At the end of a welding robot's forearm, one piece must hold the bending wrist and two servos; distances run from the forearm tube's end face, which has a 56 mm spigot and six screws M6 on a 76 mm circle. The wrist, 90 mm wide, swings ±145° about a cross axis at 375 mm and sweeps a 101 mm radius, between a reducer (72 mm body, 90 mm flange seated 54 mm from the middle plane, eight M3 on 81 mm) and a 78 x 10 mm bearing ending 59 mm out; the 60 mm square servos, 96 mm long, lie crosswise at 123 and 213 mm, facing the reducer's and the bearing's side, on plates 76 x 98 mm seated 55.5 mm out with four M4 on 52 x 84 mm. A wire feeder needs four M6, 60 mm square, centred at 120 mm and 68 mm off the axis, emergency stops put 1 kN in any direction 195 mm beyond the wrist axis, and we build 100 a year. The servos' leads come through the tube's 44 mm bore. Belts run outside both sides from the servos to the wrist's cross axis and need 2 mm of shift each way at the plates; a cover over each takes six M4, at 64, 276 and 408 mm, and there 46, 52 and 41 mm to either side of the forearm's axis. A setting gauge needs a 4 mm pin hole in the rim of the bearing's cheek, and a mastering gauge an M4 in the nose of the reducer's.

Two cheeks hold the wrist, and a hollow box behind them holds the servos. A sand casting in A356 makes both in one light piece. One core forms the motor room, the other the gap for the wrist.

The cheeks' inner faces stand 47 mm from the middle, 2 mm clear of the wrist. The gap ends 107 mm behind the wrist axis, beyond the 101 mm sweep. Each cheek is 12 mm thick and about 122 mm wide at its root. If one cheek takes the whole 1 kN sideways, its root sees 1,000 x 107 / (122 x 12² / 6) = 37 MPa; the couple from the 195 mm lever loads both cheeks mainly in push and pull. Corners of 36 mm radius ease the root.

Windows in both sides let the servos in. The milled pockets round their plates are longer than the plates, so these can shift to tension a belt. Reducer and bearing seats are bored on one axis after casting. A raised pad carries the feeder's threads.

The model, in FreeCAD:

```python
"""Fork. x runs along the forearm from the elbow axis, 430 mm before the tube's end face; y points to the feeder's pad, z along the wrist's cross axis to the bearing's side. J5 bends the wrist, J6 turns its flange."""

import math
import FreeCAD as App
import Part
from FreeCAD import Vector

FORE = 805  # elbow to wrist centre
DRAFT = 1.5  # degrees, on all castings
LEAN = math.tan(math.radians(DRAFT))
STOCK = 2.5  # machining stock on castings
FIT = 0.04  # play of a pilot in its seat
GRIP = 0.02  # a bearing's seat is so much smaller than its ring, N7
LEAD_IN = 0.6  # chamfer at the mouth of a seat
PITCH = {3: 0.5, 4: 0.7, 5: 0.8, 6: 1, 8: 1.25, 10: 1.5, 12: 1.75, 16: 2, 20: 2.5, 24: 1.5}
WAVE_FLANGE = 90
WAVE_BODY = 72
WAVE_SCREWS = (3, 81, 8)
BELT_PITCH = 3
PULLEY_TEETH = 32
BELT_LENGTH = {"J5": 600, "J6": 420}
NECK_END = 430
NECK_SCREWS = (6, 76, 6)
NECK_PILOT = 56
FORK = [(FORE, 0, 61), (505, 36, 30), (505, -36, 30)]
FORK_Z, FORK_GAP, FORK_ROOT, GAUGE_SLANT = 59, 47, 698, -8
FORK_ROWS = [(420, -53, 53, -53, 53, 2, 0), (432, -53, 53, -53, 53, 2, 0), (460, -57, 57, -54, 54, 2.4, 0), (495, -62, 62, -55, 55, 3.2, 0), (540, -60, 60, -54, 54, 4, 0)]
FORK_PAD, FORK_PAD_Y = (500, 600, 84), 68  # from, to, width: carries a wire feeder or valves
MOTOR_X = {axis: FORE - (length - PULLEY_TEETH * BELT_PITCH) / 2 for axis, length in BELT_LENGTH.items()}
MOTOR_Z, MOTOR_PLATE, PLATE_SCREWS, BELT_SLACK = 55.5, (76, 98, 6.35), (52, 84), 2
SIDE_SCREWS = [(x, side * y) for x, y in ((494, 46), (706, 52), (FORE + 33, 41)) for side in (1, -1)]
J5_SEAT = 54
CHEEK_BEARING = (60, 78, 10)
X, Y, Z = Vector(1, 0, 0), Vector(0, 1, 0), Vector(0, 0, 1)
BACK, DOWN = Vector(-1, 0, 0), Vector(0, 0, -1)
FLIP = App.Placement(Vector(0, 0, 0), App.Rotation(X, 180))


def at(origin, z=Z, x=None):
    """A place whose z axis points along z."""
    if x is None:
        x = Y if abs(z.x) > 0.99 else X
    return App.Placement(Vector(*origin), App.Rotation(x, z.cross(x), z, "ZXY"))


def pos(x, y, z=0):
    return App.Placement(Vector(x, y, z), App.Rotation())


def placed(shape, place):
    return shape.transformed(place.toMatrix())


def polar(r, degrees):
    return r * math.cos(math.radians(degrees)), r * math.sin(math.radians(degrees))


def circle_of(screws, place, start=None):
    """The places of a bolt circle (thread, diameter, count), half a step off the x axis."""
    _, circle, count = screws
    first = 180 / count if start is None else start
    return [place * pos(*polar(circle / 2, first + k * 360 / count)) for k in range(count)]


def corners_of(width, height, place):
    return [place * pos(a * width / 2, b * height / 2) for a, b in ((1, 1), (-1, 1), (-1, -1), (1, -1))]


def spots(points, place):
    return [place * pos(*point) for point in points]


def turned(profile):
    """A body of revolution about z."""
    points = [Vector(r, 0, z) for r, z in profile]
    return Part.Face(Part.makePolygon(points + points[:1])).revolve(Vector(0, 0, 0), Z, 360)


def hull(circles, z=0.0, inset=0.0):
    """The outline round circles (x, y, r) that are listed counter-clockwise."""
    normals = [math.atan2(b[1] - a[1], b[0] - a[0]) - math.acos((a[2] - b[2]) / math.hypot(b[0] - a[0], b[1] - a[1])) for a, b in zip(circles, circles[1:] + circles[:1])]

    def on(c, angle):
        return Vector(c[0] + (c[2] - inset) * math.cos(angle), c[1] + (c[2] - inset) * math.sin(angle), z)

    edges = []
    for k, c in enumerate(circles):
        before, after = normals[k - 1], normals[k]
        middle = before + (after - before) % (2 * math.pi) / 2
        edges.append(Part.Arc(on(c, before), on(c, middle), on(c, after)).toShape())
        edges.append(Part.LineSegment(on(c, after), on(circles[(k + 1) % len(circles)], after)).toShape())
    return Part.Wire(edges)


def oblong(x, y, r):
    """The four corner circles of a rounded rectangle."""
    return [(x[1] - r, y[1] - r, r), (x[0] + r, y[1] - r, r), (x[0] + r, y[0] + r, r), (x[1] - r, y[0] + r, r)]


def prism(circles, z0, z1):
    return Part.Face(hull(circles, z0)).extrude(Vector(0, 0, z1 - z0))


def drafted(circles, z0, z1, parting=0.0, round_top=0, round_bottom=0):
    """A prism that leans in on both sides of the parting."""
    levels = [z0, parting, z1] if z0 < parting < z1 else [z0, z1]
    solid = Part.makeLoft([hull(circles, z, LEAN * abs(z - parting)) for z in levels], True, True)
    for radius, end in ((round_top, z1), (round_bottom, z0)):
        if radius:
            solid = solid.makeFillet(radius, [e for e in solid.Edges if abs(e.CenterOfMass.z - end) < 1e-4])
    return solid


def cutters(kind, d, depth, places, lead=0.0, plain=False):
    """Like holes. Each place lies on the finished face, its z axis pointing out; the tool starts lead above it.
    kind: pin (blind, with the drill's point), tap (blind), tap through, spot (flat bottom) or seat (milled, with a lead-in unless plain)."""
    r = d / 2
    if kind == "tap":
        core, end = (d - PITCH[d]) / 2, -depth - 3 * PITCH[d]
        tool = turned([(0, lead), (r, lead), (r, -depth), (core, -depth), (core, end), (0, end - core * math.tan(math.radians(20)))])
    elif kind == "seat" and not plain:
        tool = turned([(0, 0), (r + LEAD_IN, 0), (r, -LEAD_IN), (r, -depth), (0, -depth)])
    elif kind == "pin":
        tool = turned([(0, lead), (r, lead), (r, -depth), (0, -depth - 0.3 * d)])
    else:
        tool = Part.makeCylinder(r, depth + lead, Vector(0, 0, -depth))
    return [placed(tool, place) for place in places]


ZERO_PIN, ZERO_DEPTH = 4, 3.5
ZERO_MARK = at((FORE, FORK[0][2] - 53 * LEAN, 53), Y)


def spline(points, start, end):
    """A cubic curve through the points at the parameters 0, 1, 2 and so on, with these derivatives at its ends."""
    ratios, rests = [0.0], [start]
    for a, b in zip(points, points[2:]):
        ratio = 1 / (4 - ratios[-1])
        rests.append(((b - a) * 3 - rests[-1]) * ratio)
        ratios.append(ratio)
    slopes = [end]
    for ratio, rest in zip(ratios[::-1], rests[::-1]):
        slopes.append(rest - slopes[-1] * ratio)
    slopes = slopes[::-1]
    last = len(points) - 1
    inner = [points[k] * 2 - points[k + 1] + (slopes[k] * 2 + slopes[k + 1]) * (1 / 3) for k in range(1, last)]
    poles = [points[0], points[0] + start * (1 / 3), *inner, points[-1] - end * (1 / 3), points[-1]]
    curve = Part.BSplineCurve()
    curve.buildFromPolesMultsKnots(poles, [4] + [1] * (last - 1) + [4], [float(k) for k in range(last + 1)], False, 3)
    return curve.toShape()


def section(x, y0, y1, z0, z1, n, mid, slope):
    """The outline across X at x: y0 to y1 wide at height mid, z0 to z1 high. n: 2 an ellipse, 3 full, 6 nearly square. Both halves lean in from mid by slope, the draft."""
    y, half, edges = (y0 + y1) / 2, (y1 - y0) / 2, []
    for high in (z1 - mid, z0 - mid):
        lean = min(slope * abs(high), 0.6 * half)
        fine, run = [], [0]
        for k in range(401):
            t = k * math.pi / 400
            rise = abs(math.sin(t)) ** (2 / n) if 0 < k < 400 else 0
            across = math.copysign(abs(math.cos(t)) ** (2 / n), math.cos(t))
            fine.append(Vector(x, y + (half - lean * rise) * across, mid + high * rise))
        for a, b in zip(fine, fine[1:]):
            run.append(run[-1] + (b - a).Length)
        points = [fine[0]]
        for k in range(1, 12):
            s = run[-1] * k / 12
            i = max(j for j, length in enumerate(run) if length <= s)
            points.append(fine[i] + (fine[i + 1] - fine[i]) * ((s - run[i]) / (run[i + 1] - run[i])))
        points.append(fine[-1])
        ways = [Vector(0, -lean, way * high).normalize() * (run[-1] / 12) for way in (1, -1)]
        edges.append(spline(points, *ways))
    return Part.Wire(edges)


def even(rows):
    """Rows at even steps, on curves that pass through the given ones and never overshoot them: a loft through uneven sections bulges."""
    steps = [math.hypot(b[0] - a[0], max(abs(v - u) for u, v in zip(a[1:5], b[1:5]))) for a, b in zip(rows, rows[1:])]
    rates = [[(v - u) / h for u, v in zip(a, b)] for a, b, h in zip(rows, rows[1:], steps)]
    slopes = [rates[0], *([2 * p * q / (p + q) if p * q > 0 else 0 for p, q in zip(a, b)] for a, b in zip(rates, rates[1:])), rates[-1]]
    out, count = [], min(max(round(sum(steps) / 15), 20), 40)
    for i in range(count):
        s, k = i * sum(steps) / (count - 1), 0
        while k < len(steps) - 1 and s > steps[k]:
            s, k = s - steps[k], k + 1
        t, h = s / steps[k], steps[k]
        out.append([(1 + 2 * t) * (1 - t) ** 2 * a + t * (1 - t) ** 2 * h * p + t * t * (3 - 2 * t) * b + t * t * (t - 1) * h * q for a, b, p, q in zip(rows[k], rows[k + 1], slopes[k], slopes[k + 1])])
    return out


def body(rows):
    """A smooth solid along X through rows (x, y0, y1, z0, z1, n, mid), cut square at its ends."""
    rows = even(rows)
    near = [(rows[max(k - 1, 0)], rows[min(k + 1, len(rows) - 1)]) for k in range(len(rows))]
    steep = [min(math.hypot(1, max(abs(b[1] - a[1]), abs(b[2] - a[2])) / (b[0] - a[0])), 4) for a, b in near]
    return Part.makeLoft([section(*r, LEAN * s) for r, s in zip(rows, steep)], True, False, False, 8)


UPRIGHT = at((0, 0, 0), Y, X)
SIDES = {"J5": FLIP, "J6": App.Placement()}  # z points out of the side on which that axis has its belt
PAD_MIDDLE = at(((FORK_PAD[0] + FORK_PAD[1]) / 2, FORK_PAD_Y, 0), Y)
PAD_HOLES = corners_of(60, 60, PAD_MIDDLE)
GAUGE_SCREW = App.Placement(Vector(FORE, 0, 0), App.Rotation(Z, GAUGE_SLANT)) * at((FORK[0][2] - 3, 0, -(FORK_Z + FORK_GAP) / 2), X)  # in the cheek's nose: keeps the thread for the mastering gauge clean
FORK_HOLES = {
    "neck pilot": cutters("seat", NECK_PILOT, 6, [at((NECK_END, 0, 0), BACK)]),
    "neck screws": cutters("tap", 6, 12, circle_of(NECK_SCREWS, at((NECK_END, 0, 0), BACK, DOWN))),
    "J5 flange recess": cutters("seat", WAVE_FLANGE + 1, FORK_Z - J5_SEAT, [FLIP * pos(FORE, 0, FORK_Z)]),
    "J5 reducer pilot": cutters("seat", WAVE_BODY + FIT, J5_SEAT - FORK_GAP + 0.5, [FLIP * pos(FORE, 0, J5_SEAT)]),
    "J5 reducer screws": cutters("tap through", 3, J5_SEAT - FORK_GAP, circle_of(WAVE_SCREWS, FLIP * pos(FORE, 0, J5_SEAT), 0)),
    "bearing seat": cutters("seat", CHEEK_BEARING[1] - GRIP, CHEEK_BEARING[2], [pos(FORE, 0, FORK_Z)]),
    "bearing shoulder": cutters("seat", CHEEK_BEARING[1] - 5, 2.5, [pos(FORE, 0, FORK_Z - CHEEK_BEARING[2])], plain=True),
    "motor plate screws": cutters("tap through", 4, MOTOR_Z - 44, [p for axis, side in SIDES.items() for p in corners_of(*PLATE_SCREWS, side * pos(MOTOR_X[axis], 0, MOTOR_Z))]),
    "cover screws": cutters("tap", 4, 8, [p for side in SIDES.values() for p in spots(SIDE_SCREWS, side * pos(0, 0, FORK_Z))]),
    "pad's pilot": cutters("spot", 20, 2, [PAD_MIDDLE]),
    "pad holes": cutters("tap", 6, 8, PAD_HOLES),
    "seat of the gauge screw": cutters("spot", 9, 0, [GAUGE_SCREW], lead=3),
    "gauge screw": cutters("tap", 4, 7, [GAUGE_SCREW]),
    "zero holes": cutters("pin", ZERO_PIN, ZERO_DEPTH, [ZERO_MARK], lead=2),
}


def plate_pocket(axis):
    half = MOTOR_PLATE[0] / 2 + BELT_SLACK + 2
    return oblong((MOTOR_X[axis] - half, MOTOR_X[axis] + half), (-MOTOR_PLATE[1] / 2 - 2, MOTOR_PLATE[1] / 2 + 2), 8)


def fork_form():
    pad = drafted(oblong(FORK_PAD[:2], (40, FORK_PAD_Y + STOCK), 6), -FORK_PAD[2] / 2, FORK_PAD[2] / 2, round_top=3, round_bottom=3)
    form = drafted(FORK, -FORK_Z - STOCK, FORK_Z + STOCK)
    return form.fuse([body(FORK_ROWS), pad]).removeSplitter()


def fork_core():
    room = drafted(oblong((500, FORK_ROOT - 10), (-52, 52), 14), -44, 44, round_top=4, round_bottom=4)
    bore = Part.makeCylinder(23, 70, Vector(390, 0, 0), X)
    neck = Part.makeCone(42, 43.5, 520 - 452, Vector(452, 0, 0), X)
    neck = neck.makeFillet(6, [e for e in neck.Edges if abs(e.CenterOfMass.x - 452) < 1e-4])
    windows = [placed(drafted(oblong((MOTOR_X[axis] - 36, MOTOR_X[axis] + 36), (-35, 35), 8), 30, FORK_Z + 25), side) for axis, side in SIDES.items()]
    return room.fuse([bore, neck] + windows).removeSplitter()


def gap_core():
    return placed(prism(oblong((FORK_ROOT, FORE + 200), (-FORK_GAP, FORK_GAP), 36), -100, 100), UPRIGHT)


fork = fork_form().cut([fork_core(), gap_core()])
fork = fork.common(Part.makeBox(900 - NECK_END, FORK_PAD_Y + 100, 2 * FORK_Z, Vector(NECK_END, -100, -FORK_Z)))
fork = fork.cut([placed(prism(plate_pocket(axis), MOTOR_Z, FORK_Z + 1), side) for axis, side in SIDES.items()]).removeSplitter()
fork = fork.cut([tool for tools in FORK_HOLES.values() for tool in tools])

result = fork
Part.show(result)
```
